In the foot of a 12-channel pipette, soft 1 mm silicone hoses lie next to a folding linkage. A partition must keep them from being caught as the links close. Heights are from the sole, lengths from a datum 121 mm behind the toe.

- Fixing points: two pairs of screw bosses that meet with a 0.5 mm gap, on 2.2 mm screws. One is at length 4.5, height 17.5 mm, the other at length 115.4, height 11.5 mm.
- Linkage: it reaches up to 19.1 mm, and its rivet heads begin 0.05 mm from the gap on the cover side.
- Sliding fittings: they pass under the partition with their tops at 10 mm. The last one, which is fixed, ends at length 112.2 mm.
- Ejector slide: its lowest corner comes to height 21.8 mm at length 93.8 mm.
- Case wall: it slopes from height 21.1 mm at length 101 to 15.5 mm at length 117.
- The hoses press with very little force.
- Quantity: 2,000 a year.

With almost no load to carry, a flat strip of 0.5 mm polycarbonate is enough. It fills the gap between the bosses, so the two case screws clamp it and it needs no fixings of its own. It is punched from sheet in one stroke, with no bends.

The lower edge runs at 10.3 mm, 0.3 mm above the moving fittings. The upper edge is at 22 mm, 2.9 mm above the highest links. It drops to 20.3 mm before the ejector slide's corner, which a 22 mm strip would hit, and then falls with the case wall. On this slope the last joint of the closed links, at length 105.5 mm, stands some 0.4 mm above the edge. The slot left under the wall is less than 0.8 mm wide, too narrow for a 1 mm hose to slip through. Only beyond the last fitting does a short leg reach down to 8.2 mm, beside the toe screw.

Each end has an open notch 2.4 mm wide. The notches leave 0.2 mm beyond each screw lengthwise, which allows for small errors over the 110.9 mm between them.

The strip may brush the rivet heads, as only 0.05 mm separates them.

CAD program (CadQuery, mm):

```python
"""Divider, drawn flat: x is the height from the sole, y the length from the datum, and z = 0 the face toward the cover."""

import cadquery as cq

DIVIDER_T, DIVIDER_Z = 0.5, -2.35
SHELL_SCREWS = [(11.5, 115.4, DIVIDER_Z), (17.5, 4.5, DIVIDER_Z), (121.5, 31.3, -2)]  # x, y, z in the case at which the bosses meet; the third pair is up in the handle, away from the strip
FITTING_TOP = 10


def divider_outline():
    """A strip that keeps the hoses out of the linkage, with a notch for the screw at each end."""
    (toe_x, toe_y, _), (heel_x, heel_y, _) = SHELL_SCREWS[:2]
    low, top, toe, heel = FITTING_TOP + 0.3, heel_x + 4.5, toe_y + 1.6, heel_y - 1.3
    return [
        (low, heel), (heel_x - 1.2, heel), (heel_x - 1.2, heel_y + 1.3), (heel_x + 1.2, heel_y + 1.3), (heel_x + 1.2, heel), (top, heel), (top, 70), (20.3, 76), (20.3, 101),
        (toe_x + 3.3, toe), (toe_x + 1.2, toe), (toe_x + 1.2, toe_y - 1.3), (toe_x - 1.2, toe_y - 1.3), (toe_x - 1.2, toe), (toe_x - 3.3, toe), (toe_x - 3.3, toe_y - 2.8), (low, toe_y - 2.8)]


result = cq.Workplane("XY").polyline(divider_outline()).close().extrude(DIVIDER_T)
```
